The rear end of an aluminium slide tube needs a guide inside a stainless tube of 22 mm bore. Datum is the slide tube's rear face.

From there the slide tube has a knurled seat, 16.08 mm in diameter and 20 mm long, ending at an 18 mm shoulder. The guide must stay on it without other fixing. It travels 300 mm at about 14 mm/s, with no lubrication we can rely on. At full extension it is pressed sideways with about 155 N.

It also carries a round magnet, 4 mm across and 2 mm thick, centred 16 mm from the datum and facing sideways. The magnet works switches outside the stainless tube and must never touch the bore. One goes into each arm, ten a year.

Dry sliding on steel at low speed is a job for acetal. The pressure is only 155 N / (21.7 × 20 mm) = 0.36 MPa.

I turn a plain ring from rod, as long as the 20 mm seat. Its bore is 16.0 mm, so the press is 0.08 mm on diameter, and the knurl bites into the plastic. The outside is 21.7 mm. That leaves 0.3 mm in the bore for the growth from the press and for the steel tube's own tolerance; the cost is a little play at the tool.

The wall is 2.85 mm, which just houses the magnet. A radial hole of 3.95 mm grips it. With the magnet down near the seat, its face stays about 0.7 mm below the ring's surface. The hole leaves 2 mm of plastic towards the front end.

CAD program (OpenSCAD, mm):

```openscad
// Piston.

$fn = 96;

EDGE = 0.4;
TIGHT = 0.05;
MAGNET = [4, 2];
GUIDE_BORE = 22;
PISTON_D = GUIDE_BORE - 0.3;
SLIDE_AT = 140;
SLIDE_SEAT = 16;
PISTON_L = 20;

MAGNET_AT = SLIDE_AT + PISTON_L - 4;

// Half section of a turned ring from z = 0; its corners are chamfered.
module section(outside, inside, length, edge = EDGE) {
    wall = (outside - inside) / 2;
    hull() {
        translate([inside / 2 + edge, 0])
            square([wall - 2 * edge, length]);
        translate([inside / 2, edge])
            square([wall, length - 2 * edge]);
    }
}

module piston() {
    difference() {
        rotate_extrude()
            section(PISTON_D, SLIDE_SEAT, PISTON_L);

        // magnet hole, through the +y wall only
        translate([0, 0, MAGNET_AT - SLIDE_AT])
            rotate([-90, 0, 0])
                cylinder(d = MAGNET[0] - TIGHT, h = GUIDE_BORE / 2);
    }
}

piston();
```
